Middle section of a servo motor's housing, between two end brackets 42 mm apart. Zero is its front face on the shaft axis, y up.

- Stator: steel ring 76.06 mm across, lying from 3 to 39 mm. It enters from the rear and must stop there. It pushes round with 8.6 N m at peak, also at 110 °C.
- A 2.5 x 8 mm pin, 34.5 mm from the front and 240° round from +x, stands 0.8 mm into a groove in the stator's back.
- Bracket spigots, 2.5 mm long with O-rings: 74.98 mm front, 76.18 mm rear. Play 0.02 mm with the stator in.
- Four M4 screws run through at (−21.3, 35.6) and every 90° on.
- Locating pins, 2.5 mm, held 5 mm deep: (−17, −37) in front, (37, −17) behind.
- Outside: 80 mm square at most, but 10 mm bolt heads pass at (±31.8, ±31.8).
- Coolant outside. 100,000 a year.

The outline is the same along the whole length, so the frame is sawn from an extruded 6063-T6 profile, then faced, bored, drilled and painted. Corner reliefs 13.5 mm wide with a 5.5 mm root clear the bolt heads.

The stator's bore is 76.00 mm, for a shrink fit of 0.06. A step of about 0.5 mm stops the ring at 3 mm, with an undercut so that it seats squarely. The rear seat is wider than the stator, so the ring passes it.

The tight stator opens both seats by about 0.05 mm. They are therefore bored to 74.95 and 76.15.

Aluminium outgrows steel, and the fit is gone after about 72 K of warming. The pin then takes the torque: 8.6 / 0.038 = 226 N, 46 MPa in shear. Its 2.48 mm hole goes through a solid lobe that has no screw. The hole leads from the coolant straight to the stator, so the pin goes in with thread locker, which seals it.

Between the screw holes and the undercut only about 1.0 mm of wall is left.

The part in FreeCAD (millimetres):

```python
"""Frame. z = 0 is the motor's mounting face, 21.5 mm ahead of the frame's front face; z runs to the rear, and y is up."""

import math
import FreeCAD as App
import Part
from FreeCAD import Vector

FLANGE = 80
EDGE_BREAK = 0.3
FRAME_Z = 21.5
REAR_Z = 63.5
RELIEF, RELIEF_R, BODY_EDGE_R = 13.5, 5.5, 1.5  # room for the head of an ISO 4762 M6 bolt
BODY_SCREW_X, BODY_SCREW_Y = 21.3, 35.6
BODY_SCREW_HOLE = 4.5
FRAME_BORE, FRONT_SEAT_D, REAR_SEAT_D = 76, 75, 76.2  # the stator passes the rear seat and stops on the step behind the front one
SEAT_OPENING = 0.05  # both seats are bored undersize by what the stator's shrink fit opens them
FRONT_DOWEL, REAR_DOWEL = (-17, -37), (37, -17)
KEY_TOOTH, KEY_Z, KEY_PROUD = 8, 56, 0.8  # a dowel through the frame's underside stands in the groove of this tooth
DOWEL_D = 2.5
DOWEL_L = 8
DOWEL_DEPTH = 5
DOWEL_PRESS = 0.02
UNDERCUT_W, UNDERCUT_DEPTH = 1.3, 0.2
TEETH = 12
STACK = 36
DRILL_POINT = 140
FRONT_SEAT_BORE, REAR_SEAT_BORE = FRONT_SEAT_D - SEAT_OPENING, REAR_SEAT_D - SEAT_OPENING
STACK_Z = (FRAME_Z + REAR_Z - STACK) / 2
STACK_END = STACK_Z + STACK


def polar(radius, degrees):
    return radius * math.cos(math.radians(degrees)), radius * math.sin(math.radians(degrees))


def turned(point, degrees):
    p = App.Rotation(Vector(0, 0, 1), degrees).multVec(Vector(*point, 0))
    return p.x, p.y


def lean(depth, degrees):
    return depth * math.tan(math.radians(degrees))


BODY_SCREWS = [turned((-BODY_SCREW_X, BODY_SCREW_Y), 90 * k) for k in range(4)]
TOOTH_ANGLES = [360 / TEETH * k for k in range(TEETH)]


def revolved(*points):
    """A solid through (radius, z) points, revolved about z."""
    corners = [Vector(r, 0, z) for r, z in points]
    face = Part.Face(Part.makePolygon(corners + corners[:1]))
    return face.revolve(Vector(0, 0, 0), Vector(0, 0, 1), 360)


def housing(z, length):
    """The square of the housing with its four corner reliefs."""
    side, relief = FLANGE / 2, FLANGE / 2 - RELIEF
    quarter = [(side, -relief), (side, relief), (relief, relief)]
    corners = [Vector(*turned(p, 90 * k), z) for k in range(4) for p in quarter]
    body = Part.Face(Part.makePolygon(corners + corners[:1])).extrude(Vector(0, 0, length))

    def upright_edges(outer):
        return [e for e in body.Edges if e.BoundBox.ZLength > length / 2
                and (max(abs(e.CenterOfMass.x), abs(e.CenterOfMass.y)) > side - 0.01) == outer]

    body = body.makeFillet(RELIEF_R, upright_edges(False))
    return body.makeFillet(BODY_EDGE_R, upright_edges(True))


def blind_hole(d, depth):
    """A drilled hole with its point, from z = 0 down."""
    return revolved((0, 0), (d / 2, 0), (d / 2, -depth), (0, -depth - lean(d / 2, 90 - DRILL_POINT / 2)))


bore, front, rear = FRAME_BORE / 2, FRONT_SEAT_BORE / 2, REAR_SEAT_BORE / 2
frame = housing(FRAME_Z, REAR_Z - FRAME_Z)

# front seat, shoulder with its undercut, stator bore, lead-in and rear seat
frame = frame.cut(revolved(
    (0, FRAME_Z), (front + EDGE_BREAK, FRAME_Z), (front, FRAME_Z + EDGE_BREAK), (front, STACK_Z), (bore + UNDERCUT_DEPTH, STACK_Z),
    (bore + UNDERCUT_DEPTH, STACK_Z + UNDERCUT_W), (bore, STACK_Z + UNDERCUT_W), (bore, STACK_END), (rear, STACK_END + EDGE_BREAK),
    (rear, REAR_Z - EDGE_BREAK), (rear + EDGE_BREAK, REAR_Z), (0, REAR_Z)))

key_angle = TOOTH_ANGLES[KEY_TOOTH]
frame = frame.cut(Part.makeCylinder(
    (DOWEL_D - DOWEL_PRESS) / 2, 2 * DOWEL_L,
    Vector(*polar(FRAME_BORE / 2 - KEY_PROUD, key_angle), KEY_Z), Vector(*polar(1, key_angle), 0)))

for x, y in BODY_SCREWS:
    frame = frame.cut(Part.makeCylinder(BODY_SCREW_HOLE / 2, REAR_Z - FRAME_Z + 2, Vector(x, y, FRAME_Z - 1)))

dowel_hole = blind_hole(DOWEL_D - DOWEL_PRESS, DOWEL_DEPTH + 1)
facing_front = App.Placement(Vector(*FRONT_DOWEL, FRAME_Z), App.Rotation(Vector(1, 0, 0), 180))
facing_rear = App.Placement(Vector(*REAR_DOWEL, REAR_Z), App.Rotation())
for place in (facing_front, facing_rear):
    frame = frame.cut(dowel_hole.transformed(place.toMatrix()))

result = frame.removeSplitter()
Part.show(result)
```
